Design the spacer that lifts a robot's head frame above its pillar. Each robot has two, so 4,000 are needed a year.

- Datum: the pillar's top face, at the middle between its two M6 threads. These are 22 mm apart, fore and aft.
- The head's crossbeam, 2.5 mm sheet, rests with its underside 85 mm above the datum. It has matching holes.
- M6 × 100 screws come down from above through crossbeam and spacer.
- A 200 N blow can strike the head 133 mm above the datum, pushing forward. Two spacers share it.
- A plastic leg encloses the spacer, with about 7 mm of room inboard of the datum and 10 mm outboard.
- Cable bundles up to 5.4 mm thick leave the pillar 24 mm in front of and behind the datum.
- It is hidden and dry.

The spacer is the same from bottom to top, so I cut it from an extruded 6063-T6 bar. The two 6.6 mm screw holes are part of the profile; only the saw cuts are left.

The section is 12 × 34 mm, with the long side fore and aft to meet the blow. Each spacer takes 100 N × 133 mm = 13.3 N m. That bends it at about 8 MPa and pulls the worse screw with some 450 N, so the long screws clamp it easily.

At 34 mm it ends 17 mm from the centre, while the cables begin about 21 mm out. The 12 mm width leaves about 1 mm inboard and 4 mm outboard in the leg. A 7 × 10 mm hollow between the holes saves metal where it does little for stiffness.

With the crossbeam, 87.5 mm of the screw is used up, so 12.5 mm enters the pillar, twice its diameter.

The model, in CadQuery:

```python
"""Head riser. Carries the crossbeam on the pillar core, inside the arch's leg"""

import cadquery as cq

CLEAR = {3: 3.4, 4: 4.5, 5: 5.5, 6: 6.6}  # ISO 273 clearance holes
CORE_TOP = 1045
PORT_INNER = 11
BEAM_Z = 1130
RISER_H = BEAM_Z - CORE_TOP


def head_riser_section():
    return (
        cq.Sketch()
        .rect(12, 2 * PORT_INNER + 12)
        .vertices()
        .fillet(3)
        .reset()
        .push([(0, -PORT_INNER), (0, PORT_INNER)])
        .circle(CLEAR[6] / 2, mode="s")
        .reset()
        .face(cq.Sketch().rect(7, 10).vertices().fillet(1.5), mode="s")
    )


result = cq.Workplane("XY").placeSketch(head_riser_section()).extrude(RISER_H)
```
